Gear on the motor that slews a spray robot's turret.

- Datum: the motor's flange face, measured along its shaft.
- Shaft: 35 mm diameter, 58 mm long, with a 10 mm wide key whose top lies 20.5 mm from the axis. The key runs from 31 to 55 mm.
- Mating gear: module 2.5, 104 teeth, 20° pressure angle, hardened and not ground. Its teeth lie from 37 to 61 mm, its axis 160 mm away.
- Torque: 13.5 N m continuous, 38 N m peak, reversing, at about 3,030 rpm.
- Room: a 108 mm bore round the shaft, 62 mm deep.
- It must come out with the motor and must not creep along the shaft.
- Greased, 15 to 35 °C surroundings.
- 80 a year.

The centre distance fixes the tooth count: 2 × 160 / 2.5 − 104 = 24 teeth, which need no profile shift to avoid undercut. The tip is 65 mm across and passes through the 108 mm bore.

At peak the teeth carry 38 / 0.030 = 1,270 N. Over the gear's 24 mm that bends them by 1,270 / (24 × 2.5 × 0.34) = 62 MPa. Strength is ample, but reversing contact at 3,000 rpm wears soft flanks, so the steel is case-hardened. Each tooth is cut 0.15 mm thin to leave room for hardening distortion, as the flanks aren't ground afterwards.

The pinion is turned, hobbed and broached, and its 35 mm bore is ground after hardening. The teeth are 28 mm wide. Beyond them a 52 mm hub reaches back to 17 mm from the flange. It holds an M6 set screw, a quarter turn from the keyway, which presses on the shaft and stops creep.

The part in build123d (millimetres):

```python
"""Slew pinion. z = 0 is its toothed end, 61 mm from the motor's flange face; z runs back toward that face."""

from math import acos, cos, degrees, pi, radians, sin, tan
from typing import NamedTuple
from build123d import *

PLAY = 0.04
UP = 1
NEAR = UP
PITCH = {3: 0.5, 4: 0.7, 5: 0.8, 6: 1, 8: 1.25, 10: 1.5, 12: 1.75, 16: 2}
TAP_DRILL = {3: 2.5, 4: 3.3, 5: 4.2, 6: 5, 8: 6.8, 10: 8.5, 12: 10.2, 16: 14}
DRILL_POINT = 140


def at_y(y, x=0, z=0):
    return Plane((x, y, z), (1, 0, 0), (0, -1, 0))  # spots are (x, z)


def at_z(z, x=0, y=0):
    return Plane((x, y, z), (1, 0, 0), (0, 0, 1))  # spots are (x, y)


def polar(r, angle):
    return r * cos(radians(angle)), r * sin(radians(angle))


def ring(r, count, start=0):
    return [polar(r, start + 360 * k / count) for k in range(count)]


def revolved(points):
    """The half section through (diameter, z) points, to turn about z."""
    return Face(Wire.make_polygon([(d / 2, 0, z) for d, z in points]))


def steps(z, *lands):
    """The corners of a stepped shaft or bore from z upward; each land is (diameter, z at which it ends)."""
    starts = [z] + [end for _, end in lands]
    return [p for (d, end), start in zip(lands, starts) for p in ((d, start), (d, end))]


class Round(NamedTuple):
    """A turned shape: corners (diameter, z) outside and inside, from the low end up, and grooves (diameter, z0, z1)."""
    outer: list
    inner: list = []
    grooves: list = []
    lead_in: float = 0.4

    def chains(self):
        """Outside and inside with a lead-in on each square edge."""
        inner = self.inner or [(0, self.outer[0][1]), (0, self.outer[-1][1])]
        loop = [Vector(d / 2, z) for d, z in self.outer + inner[::-1]]
        broken = []
        for a, b, c in zip(loop[-1:] + loop, loop, loop[1:] + loop[:1]):
            square = b.X > 0 and (b - a).normalized().cross((c - b).normalized()).Z > 0.999 and min((b - a).length, (c - b).length) > 2.2 * self.lead_in
            points = [b + (p - b).normalized() * self.lead_in for p in (a, c)] if square and self.lead_in else [b]
            broken.append([(round(2 * p.X, 4), round(p.Y, 4)) for p in points])
        return sum(broken[:len(self.outer)], []), sum(broken[len(self.outer):], [])[::-1]

    def inward(self, groove):
        """True of a groove in the bore."""
        d, z0, z1 = groove
        land = next(a[0] for a, b in zip(self.outer, self.outer[1:]) if a[1] <= z0 and z1 <= b[1])
        bore = next((a[0] for a, b in zip(self.inner, self.inner[1:]) if a[1] <= z0 and z1 <= b[1]), 0)
        return d - bore < land - d

    def sketch(self):
        outer, inner = self.chains()
        face = revolved(outer + inner[::-1])
        for groove in self.grooves:
            d, z0, z1 = groove
            mouth = d - 12 if self.inward(groove) else d + 12
            face = face.cut(revolved([(d, z0), (mouth, z0), (mouth, z1), (d, z1)]))
        return face


class Holes(NamedTuple):
    """Like holes that enter at a plane. thread: size and depth; seat: a counterbore's diameter and depth."""
    plane: Plane
    way: int
    spots: list
    d: float
    depth: float
    thread: tuple = ()
    seat: tuple = ()
    sink: float = 0
    reamed: bool = False
    point: float = DRILL_POINT

    def places(self, out=0):
        """Where a screw's head bears, z pointing out of the hole."""
        sunk = self.seat[1] if self.seat else 0
        return [self.plane.location * Pos(x, y) * Rot(0 if self.way > 0 else 180, 0, 0) * Pos(0, 0, out - sunk) for x, y in self.spots]

    def bit(self):
        sunk = self.seat[1] if self.seat else 0
        mouth, deep = self.seat or self.thread or (0, 0)
        wall = [(mouth, 2), (mouth, -deep), (self.d, -deep)] if mouth else [(self.sink + 4, 2), (self.d, (self.d - self.sink) / 2)] if self.sink else [(self.d, 2)]
        point = self.d / 2 / tan(radians(self.point / 2))
        end = [(self.d, -self.depth), (0, -self.depth - point)] if self.depth > sunk else [(0, -sunk)]
        return Solid.revolve(revolved([(d, z + sunk) for d, z in [(0, 2), *wall, *end]]), 360, Axis.Z)


def tapped(size, plane, way, spots, depth):
    return Holes(plane, way, spots, TAP_DRILL[size], depth + 2 * PITCH[size], thread=(size, depth))


def drill(*patterns):
    for holes in patterns:
        with Locations(*holes.places()):
            add(holes.bit(), mode=Mode.SUBTRACT)


def mill(*cuts):
    for name in dict.fromkeys(cut.name for cut in cuts):
        add([cut.swept() for cut in cuts if cut.name == name], mode=Mode.SUBTRACT)
    for cut in cuts:
        if cut.chamfered:
            add(cut.lead_in(), mode=Mode.SUBTRACT)


class Spur(NamedTuple):
    """Involute teeth of 20 degrees between two heights; a tooth points along x."""
    module: float
    teeth: int
    z0: float
    z1: float
    backlash: float  # off each tooth: room for the play of the seats, and for what a gear grows and warps when it is hardened

    @property
    def tip(self):
        return self.module * (self.teeth + 2)

    def sketch(self):
        """What the hob takes out of the blank."""
        root, top = self.tip / 2 - 2.25 * self.module, self.tip / 2
        radii = [root + (top - root) * k / 5 for k in range(6)]
        teeth = []
        for k in range(self.teeth):
            flanks = [[(*polar(r, 360 * k / self.teeth + side * half_tooth(self.module, self.teeth, r, self.backlash)), self.z0) for r in radii[::-side]] for side in (-1, 1)]
            teeth.append(flanks)
        edges = []
        for (rising, falling), (following, _) in zip(teeth, teeth[1:] + teeth[:1]):
            edges += [Edge.make_spline(rising), Edge.make_line(rising[-1], falling[0]), Edge.make_spline(falling), Edge.make_line(falling[-1], following[0])]
        return Face(Wire.make_circle(top + 1, at_z(self.z0)), [Wire(edges)])


def half_tooth(module, teeth, r, backlash):
    """Half a tooth's angle at radius r."""
    pitch = module * teeth / 2

    def involute(radius):
        angle = acos(min(pitch * cos(radians(20)) / radius, 1))
        return tan(angle) - angle

    return degrees((pi * module / 2 - backlash) / (2 * pitch) + involute(pitch) - involute(r))


def keyway(key):
    """For a DIN 6885 key of that width and top."""
    width, reach = key[0] + 0.02, key[1] + 0.3
    return Face(Wire.make_polygon([(0, -width / 2), (reach, -width / 2), (reach, width / 2), (0, width / 2)]))


class Motor(NamedTuple):
    """AC servo with brake and encoder; z = 0 is its flange's face, the shaft points up."""
    square: float
    length: float
    pilot: float
    shaft: float
    stub: float
    key: tuple  # DIN 6885: width, and its top from the axis
    circle: float
    screw: int
    flange: float

    def spots(self):
        return ring(self.circle / 2, 4, 45)


SLEW_MOTOR = Motor(176, 195, 114.3, 35, 58, (10, 20.5), 200, 12, 18)
SLEW_PINION_TEETH = Spur(2.5, 24, 0, 28, 0.15)
SLEW_PINION = Round(steps(0, (SLEW_PINION_TEETH.tip, 28), (52, 44)), steps(0, (SLEW_MOTOR.shaft + PLAY / 2, 44)))
SLEW_PINION_SET = tapped(6, at_y(-26, z=36), NEAR, [(0, 0)], 11)


def turned(shape, *holes, cuts=(), spur=None, bevels=(), key=None):
    with BuildPart() as part:
        revolve(shape.sketch(), Axis.Z)
        if spur:
            extrude(spur.sketch(), spur.z1 - spur.z0, dir=(0, 0, 1), mode=Mode.SUBTRACT)
        for bevel in bevels:
            add(bevel.gaps(), mode=Mode.SUBTRACT)
        if key:
            extrude(keyway(key), 200, both=True, mode=Mode.SUBTRACT)
        mill(*cuts)
        drill(*holes)
    return part.part


result = turned(SLEW_PINION, SLEW_PINION_SET, spur=SLEW_PINION_TEETH, key=SLEW_MOTOR.key)
```
